Each of a quadcopter's four arms carries a motor that can pull up with 35 N, and the arm must stay stiff and light. From the craft's centre, the motor's axis is at 212.1 mm. The motor has a 27 mm foot and takes four M3 screws from below on a 19 mm circle, at 45 degrees to the arm. A 7.6 mm screw head under its shaft hangs 2.2 mm below the foot. Plates above and below grip the arm out to about 50 mm, with M3 screws at 11 and 42 mm. The other three arms lie at right angles in the same layer, and the four should locate each other at the centre. Each must slide out along its own length. The yearly need is 80,000.

Stiffness per gram decides this part. I rout it from 7 mm 7075-T6 plate, 15 mm wide, which needs no die and suits a long, flat outline. Three pockets from below, 26 x 10 mm and 5 mm deep, take out about 10 g and leave a 2 mm skin with two ribs.

At 35 N the tip rises about 2 mm. The stress at the innermost pocket is 67 MPa: 35 N x 99 mm over a 52 mm³ section modulus. The pockets start at 108 mm, clear of the clamped root where the bending moment is largest.

The root is mitred at 45 degrees on both sides, with 0.05 mm left between neighbours, so the arms place each other and the 3.2 mm screw holes needn't. A 26 mm radius leads from the root into the straight arm. At the motor the arm widens into lobes round the four screws, and a 9 mm hole clears the shaft's screw head.

The model, in CadQuery:

```python
"""Arm."""

import math
import cadquery as cq

MOTOR_SPACING = 300
ARM_REACH = MOTOR_SPACING / math.sqrt(2)
ARM_W = 15
ARM_T = 7
ARCH_R = 26
ROOT_TIP, ROOT_GAP = 5, 0.05  # each mitred root wedges between its neighbours, which place it
POCKETS, POCKET_FROM, POCKET_PITCH, POCKET_L, POCKET_W, POCKET_DEPTH = 3, 108, 28, 26, 10, 5  # lighten the arm from below
M3_HOLE = 3.2
OUTER_SCREW_R = 42
INNER_SCREW_R = 11
ARM_SCREWS = (INNER_SCREW_R, OUTER_SCREW_R)  # with these two out, an arm slides from between the plates
MOTOR_PCD, SHAFT_HOLE = 19, 9  # "19 x 19" motor pattern: four M3, 19 across each diagonal
PAD = [(-45, ARM_W / 2, 60), (-14, 9, 6), (-8.5, 12.5, 4), (-1, 8.6, 4), (10.5, 13, 3.5), (16.8, 0, 3)]


def polar(radius, angle):
    return radius * math.cos(math.radians(angle)), radius * math.sin(math.radians(angle))


def rounded(corners):
    """A closed outline through corners (x, y, radius)."""
    points = [cq.Vector(x, y, 0) for x, y, _ in corners]
    outline = cq.Workplane("XY")
    for i, (_, _, r) in enumerate(corners):
        corner = points[i]
        back = (points[i - 1] - corner).normalized()
        ahead = (points[(i + 1) % len(points)] - corner).normalized()
        half_angle = back.getAngle(ahead) / 2
        trim = r / math.tan(half_angle)
        start = corner + back * trim
        outline = outline.lineTo(start.x, start.y) if i else outline.moveTo(start.x, start.y)
        if r:
            middle = corner + (back + ahead).normalized() * (r / math.sin(half_angle) - r)
            end = corner + ahead * trim
            outline = outline.threePointArc((middle.x, middle.y), (end.x, end.y))
    return outline.close()


def both_sides(half):
    """All corners of an outline from those of its +y half."""
    return half + [(x, -y, r) for x, y, r in reversed(half) if y]


def symmetric(half):
    """A closed outline from the corners of its +y half."""
    return rounded(both_sides(half))


POCKET_XS = [POCKET_FROM + POCKET_L / 2 + POCKET_PITCH * k for k in range(POCKETS)]
MOTOR_HOLES = [polar(MOTOR_PCD / 2, 45 + 90 * k) for k in range(4)]

arch = ARM_W / 2 + ARCH_R
mitre = ROOT_GAP / math.sqrt(2)
root = [(ROOT_TIP, ROOT_TIP - mitre, 1), (arch / 2, arch / 2 - mitre, 0), (arch, ARM_W, 0), (arch, ARM_W / 2, 0)]
screws = [(r, 0) for r in ARM_SCREWS] + [(ARM_REACH + x, y) for x, y in MOTOR_HOLES]

arches = cq.Workplane("XY").pushPoints([(arch, arch), (arch, -arch)]).circle(ARCH_R).extrude(ARM_T)
screw_holes = cq.Workplane("XY").pushPoints(screws).circle(M3_HOLE / 2).extrude(ARM_T)
shaft_hole = cq.Workplane("XY").center(ARM_REACH, 0).circle(SHAFT_HOLE / 2).extrude(ARM_T)
pockets = (
    cq.Workplane("XY")
    .pushPoints([(x, 0) for x in POCKET_XS])
    .slot2D(POCKET_L, POCKET_W)
    .extrude(POCKET_DEPTH)
)

arm = (
    symmetric(root + [(ARM_REACH + x, y, r) for x, y, r in PAD])
    .extrude(ARM_T)
    .cut(arches)
    .cut(screw_holes)
    .cut(shaft_hole)
    .cut(pockets)
)

result = arm
```
